In a combat robot, the weapon motor's carriage slides on a 7075 hull plate to tighten its belts and is then clamped by M12 bolts at 80 N·m, about 33 kN each. On each side two clamping sleeves, 21 mm outside and 13 mm inside, stand over 13 mm wide slots, and something must carry their load across the slots while moving with the bolts. Measured from the robot's centreline, the front bolt is 78 mm out and the rear one 91 mm out and 143 mm further back; a pocket in the plate ends 60 mm out and a bracket begins 106 mm out. Two are needed a year, one for each side.

Standing directly over a 13 mm slot, a sleeve would touch the plate on only 92 mm² of its 214 mm² end. The pressure would rise from 155 to about 360 MPa, so high that hits could dent the aluminium and loosen the clamp.

A 3 mm strip of 450 HB wear steel bridges the slot. At 24 mm wide it rests on 11 mm of plate at each bolt, 4.7 mm on one side of the slot and 6.3 mm on the other, and the load spreads along it to roughly 140 MPa.

One strip serves both bolts of a side, so it cannot turn and it slides with them. It runs 10.5 mm past each bolt, as far as the sleeves do, and its slant follows the bolts' 13 mm offset. That keeps it between the pocket and the bracket.

Laser cutting makes the outline and both 13 mm holes. The strip is flat, so the same piece turned over fits the other side.

CAD program (build123d, mm):

```python
"""Slot shoe. The left one; it is turned over for the right.

x is measured from the robot's centreline, and y backwards from the weapon disc's axis.
"""

from build123d import *

LEFT, RIGHT = 1, -1
SIDES = (LEFT, RIGHT)
CLEAR = {3: 3.4, 4: 4.5, 5: 5.5, 6: 6.6, 8: 9, 10: 11, 12: 13, 16: 17}


def both(points):
    """Points on the left, then their mirror images on the right."""
    return [(side * x, y) for side in SIDES for x, y in points]


CARRIAGE_BOLTS = both([(78, 369), (91, 512)])
SLEEVE_D = 21
EAR_R = SLEEVE_D / 2
SHOE_W, SHOE_T, SHOE_R = 24, 3, 8  # bridges the bottom plate's slots under the sleeves


def through(points, d):
    """Holes right through the piece, along z."""
    with Locations(*points):
        Cylinder(d / 2, 600, mode=Mode.SUBTRACT)


def rounded(points, r):
    with BuildSketch() as shape:
        Polygon(*points, align=None)
        fillet(shape.vertices(), r)
    return shape.face() if shape.face().normal_at().Z > 0 else -shape.face()


(front_x, front_y), (rear_x, rear_y) = bolts = CARRIAGE_BOLTS[:2]
half, front, rear = SHOE_W / 2, front_y - EAR_R, rear_y + EAR_R
with BuildPart() as shoe:
    extrude(rounded([(front_x - half, front), (front_x + half, front), (rear_x + half, rear), (rear_x - half, rear)], SHOE_R), amount=SHOE_T)
    through(bolts, CLEAR[12])

result = shoe.part
```
